This piece ties the two front arm hinges of a spray drone to its two longitudinal beams. 20,000 a year.

- Datum: midway between the two arm hinge axes, at half the piece's height; x forward, y sideways, z up along those axes.
- Arm forks: their cheeks lie on its top and bottom, 56 mm apart. Four 7.97 mm bolt shoulders per side pass through at x -13 and 24, y ±142 and ±170. Inside the piece, a 46 mm sleeve round each shoulder, 12 mm across, keeps the bolt from squeezing it.
- Beams: 26 mm wide, they butt on from behind with square ends at y ±188. Their axis meets the piece at x -42, z -10, and falls 22.2° to the rear. Two M8 screws each, 9 mm either side of that axis, driven from the front.
- On top: electronics tray, M4 at x -44 and 22, y ±62; cover brackets, M4 at x 22, y ±112. Below: brackets at x 22, y ±84. All four brackets hook over the piece's front edges, at x 34, so that they can't turn.
- Load at full thrust: 390 N m of bending between the beams, and up to 4.8 kN on a fork bolt.
- Wet, with spray chemicals.

The cheeks want two parallel faces, and the beams want a face square to their own slope. One extruded channel gives both: flat flanges 56 mm apart, and a web that leans by 22.2°, so that the beams are simply sawn square. It is 402 mm long and ends flush with the beams' outer faces.

6061-T6 suits the bolt loads. A 4.8 kN shoulder on a 5 mm flange presses with 120 MPa. At the bolt holes the section modulus is about 16,000 mm³, so 390 N m gives 24 MPa. The web is 10 mm thick under the M8 screws.

The channel is open to the front, where the screws go in. Because the web leans, the line of each upper screw crosses the top flange, so its 9 mm hole runs on through it to let the driver pass.

The fork holes are reamed to 8.05 H7 in a jig. Loose holes here would let the arms shift.

CAD program (CadQuery, mm):

```python
"""Front crossmember."""

import math
import cadquery as cq

RIGHT, LEFT = -1, 1
SIDES = (RIGHT, LEFT)
TILT, FOLD_Y = 5.5, 228
BEAM_Y = 188
BEAM_SLOPE = 16.7
BEAM_PORT = 9
BEAM_END = (-42, -10)
CHANNEL_HALF, CHANNEL_HIGH, CHANNEL_WALL, CHANNEL_WEB, CHANNEL_LIP = 201, 28, 5, 10, 34
FORK_BOLTS = [(x, y) for x in (-13, 24) for y in (58, 86)]
FITTED_D = 8
FITTED_HOLE = FITTED_D + 0.05
WELL_Y = 112
BRACKET_X = 38
LOWER_WELL_Y = 84
PDB_TRAY_SCREWS = [(x, y) for x in (-44, 22) for y in (-62, 62)]


def cos(angle):
    return math.cos(math.radians(angle))


def sin(angle):
    return math.sin(math.radians(angle))


def tan(angle):
    return math.tan(math.radians(angle))


def web_x(z, inside=False):
    return BEAM_END[0] - (z - BEAM_END[1]) * tan(BEAM_SLOPE + TILT) + inside * CHANNEL_WEB / cos(BEAM_SLOPE + TILT)


def channel_section():
    high, low = CHANNEL_HIGH, CHANNEL_HIGH - CHANNEL_WALL
    return [(CHANNEL_LIP, high), (web_x(high), high), (web_x(-high), -high), (CHANNEL_LIP, -high), (CHANNEL_LIP, -low), (web_x(-low, True), -low), (web_x(low, True), low), (CHANNEL_LIP, low)]


# On the web's outer face, in line with the beams' screw ports; its x runs along the crossmember.
WEB_PLANE = cq.Plane(
    origin=(BEAM_END[0], 0, BEAM_END[1]),
    xDir=(0, 1, 0),
    normal=(cos(BEAM_SLOPE + TILT), 0, sin(BEAM_SLOPE + TILT)),
)
WEB_SCREWS = [(side * BEAM_Y, k * BEAM_PORT) for side in SIDES for k in (-1, 1)]

# The forks' fitted bolts are reamed to the forks' own jig.
fork_holes = (
    cq.Workplane("XY")
    .pushPoints([(x, side * (FOLD_Y - y)) for x, y in FORK_BOLTS for side in SIDES])
    .circle(FITTED_HOLE / 2)
    .extrude(CHANNEL_HIGH + 1, both=True)
)

# The holes for the beams' screws go on through the flange, to let the driver in.
web_holes = cq.Workplane(WEB_PLANE).pushPoints(WEB_SCREWS).circle(9 / 2).extrude(CHANNEL_WEB + 82)

# An M4 thread 8 deep, with its tapping drill's point
tapped = (
    cq.Workplane("XZ")
    .polyline([(0, 0), (2, 0), (2, -8), (1.65, -8), (1.65, -9.75), (0, -9.75 - 0.6 * 1.65)])
    .close()
    .revolve(360, (0, 0, 0), (0, 1, 0))
    .val()
)
top_taps = (
    cq.Workplane("XY", origin=(0, 0, CHANNEL_HIGH))
    .pushPoints([(BRACKET_X - 16, side * WELL_Y) for side in SIDES] + PDB_TRAY_SCREWS)
    .eachpoint(lambda loc: tapped.moved(loc), True)
)
bottom_taps = (
    cq.Workplane("XY", origin=(0, 0, -CHANNEL_HIGH))
    .pushPoints([(BRACKET_X - 16, side * LOWER_WELL_Y) for side in SIDES])
    .circle(4 / 2)
    .extrude(8)
)

channel = (
    cq.Workplane("XZ")
    .polyline(channel_section())
    .close()
    .extrude(CHANNEL_HALF, both=True)
    .cut(fork_holes)
    .cut(web_holes)
    .cut(top_taps)
    .cut(bottom_taps)
)

result = channel
```
